A round aluminium can beside each thruster holds its motor driver. This part closes the can and brings in the cable. The datum is the can's rim, with x along the cable's way out.

- Can: 62 mm outside, 49 mm bore with a 0.5 mm lead-in.
- Tapped M3 holes in the rim at x 0, y ±27.5 and at x -26.7, y ±6.5 mm.
- Cable: 7 mm jacket, its axis 9.5 mm above the rim, leaving toward +x.
- Leads inside rise to 4 mm below the rim within 15 mm of the axis, and to 7 mm below it farther out.
- Watertight to 5 m in fresh water, also along the cores if the jacket is cut. The cable will be pulled by hand.
- It must come off for service.

We need twelve a year.

A gland would seal the jacket but not the cores, and would stand high above the can. I cast the cable's end in polyurethane resin instead, which seals, blocks water along the cores and holds against pulling. That settles the material: the resin bonds to PVC.

The lid is a 5 mm disc with a turned plug, 48.9 mm across and 6 mm long. Its groove gives a 2 mm O-ring a gap of 1.55 mm, a squeeze of 22%. The plug is hollow to 38 mm for the leads.

A milled ridge, 20 mm wide and 11 mm high, houses the cable. Under it lies a resin pocket of 20 by 11 mm, 14 mm deep, and a 7.4 mm hole guides the jacket for the last 6 mm. The ridge covers two of the screw holes, so it is cut down there to 13 mm above the rim, and takes longer screws.

CAD program (FreeCAD, mm):

```python
"""Can lid. The cable leaves the ridge along +x; its end is cast into the pocket inside."""

import math
import FreeCAD as App
import Part
from FreeCAD import Vector

CLEAR = {2: 2.4, 2.5: 2.9, 3: 3.4, 4: 4.5, 5: 5.5, 6: 6.6}
CABLE_PLAY = 0.4
CAN_D = 62
CAN_BORE = 49
CAN_LID_T, CAN_PCD, CAN_SCREW_Y = 5, 55, 6.5
RIDGE_W, RIDGE_H, RIDGE_FRONT, RIDGE_R, RIDGE_END_D, RIDGE_STEP_X, RIDGE_STEP_Z = 20, 11, 16, 5, 61, -22, 13
CAN_PLUG_L, CAN_PLAY, CAN_GROOVE, CAN_GROOVE_W, CAN_GROOVE_D, CAN_POCKET_D = 6, 0.1, 1.6, 2.7, 45.9, 38
CABLE_D, CABLE_Z = 7, 9.5
POT_L = 20
POT_W = 11
POT_DEPTH = 14


def circle_of(diameter, count, first=0):
    return [(diameter / 2 * math.cos(a), diameter / 2 * math.sin(a)) for a in (math.radians(first + 360 * k / count) for k in range(count))]


def half_section(*points):
    """The sketch of a turned piece, from (diameter, z)."""
    corners = [Vector(d / 2, 0, z) for d, z in points]
    return Part.Face(Part.makePolygon(corners + corners[:1]))


def stadium(between, width, z0, z1):
    x, r = between / 2, width / 2
    wire = Part.Wire([
        Part.LineSegment(Vector(-x, -r, z0), Vector(x, -r, z0)).toShape(),
        Part.Arc(Vector(x, -r, z0), Vector(x + r, 0, z0), Vector(x, r, z0)).toShape(),
        Part.LineSegment(Vector(x, r, z0), Vector(-x, r, z0)).toShape(),
        Part.Arc(Vector(-x, r, z0), Vector(-x - r, 0, z0), Vector(-x, -r, z0)).toShape(),
    ])
    return Part.Face(wire).extrude(Vector(0, 0, z1 - z0))


CAN_HOLES = circle_of(CAN_PCD, 2, 90)
RIDGE_HOLES = [(-math.sqrt(CAN_PCD ** 2 / 4 - CAN_SCREW_Y ** 2), side * CAN_SCREW_Y) for side in (-1, 1)]

plug, top = CAN_BORE - CAN_PLAY, CAN_LID_T + RIDGE_H

ridge = Part.makeBox(CAN_D, RIDGE_W, top - CAN_LID_T + 1, Vector(RIDGE_FRONT - CAN_D, -RIDGE_W / 2, CAN_LID_T - 1))
upright = [e for e in ridge.Edges if abs(e.Vertexes[0].Z - e.Vertexes[-1].Z) > 1]
ridge = ridge.makeFillet(RIDGE_W / 2 - 2, upright)
ridge = ridge.makeFillet(RIDGE_R, [e for e in ridge.Edges if e.CenterOfMass.z > top - 0.01])
ridge = ridge.common(Part.makeCylinder(RIDGE_END_D / 2, top))
ridge = ridge.cut(Part.makeBox(CAN_D / 2, CAN_D, top - RIDGE_STEP_Z, Vector(RIDGE_STEP_X - CAN_D / 2, -CAN_D / 2, RIDGE_STEP_Z)))

turned = half_section(
    (0, 0), (CAN_POCKET_D, 0), (CAN_POCKET_D, -CAN_PLUG_L), (plug - 1, -CAN_PLUG_L), (plug, 0.5 - CAN_PLUG_L), (plug, -CAN_GROOVE - CAN_GROOVE_W), (CAN_GROOVE_D, -CAN_GROOVE - CAN_GROOVE_W),
    (CAN_GROOVE_D, -CAN_GROOVE), (plug, -CAN_GROOVE), (plug, 0), (CAN_D, 0), (CAN_D, CAN_LID_T), (0, CAN_LID_T),
).revolve(Vector(0, 0, 0), Vector(0, 0, 1), 360)

lid = turned.fuse(ridge).removeSplitter()
lid = lid.cut(stadium(POT_L - POT_W, POT_W, 0, POT_DEPTH))
lid = lid.cut(Part.makeCylinder((CABLE_D + CABLE_PLAY) / 2, RIDGE_FRONT, Vector(0, 0, CABLE_Z), Vector(1, 0, 0)))
for x, y in CAN_HOLES + RIDGE_HOLES:
    lid = lid.cut(Part.makeCylinder(CLEAR[3] / 2, top, Vector(x, y, 0)))

result = lid.removeSplitter()
Part.show(result)
```
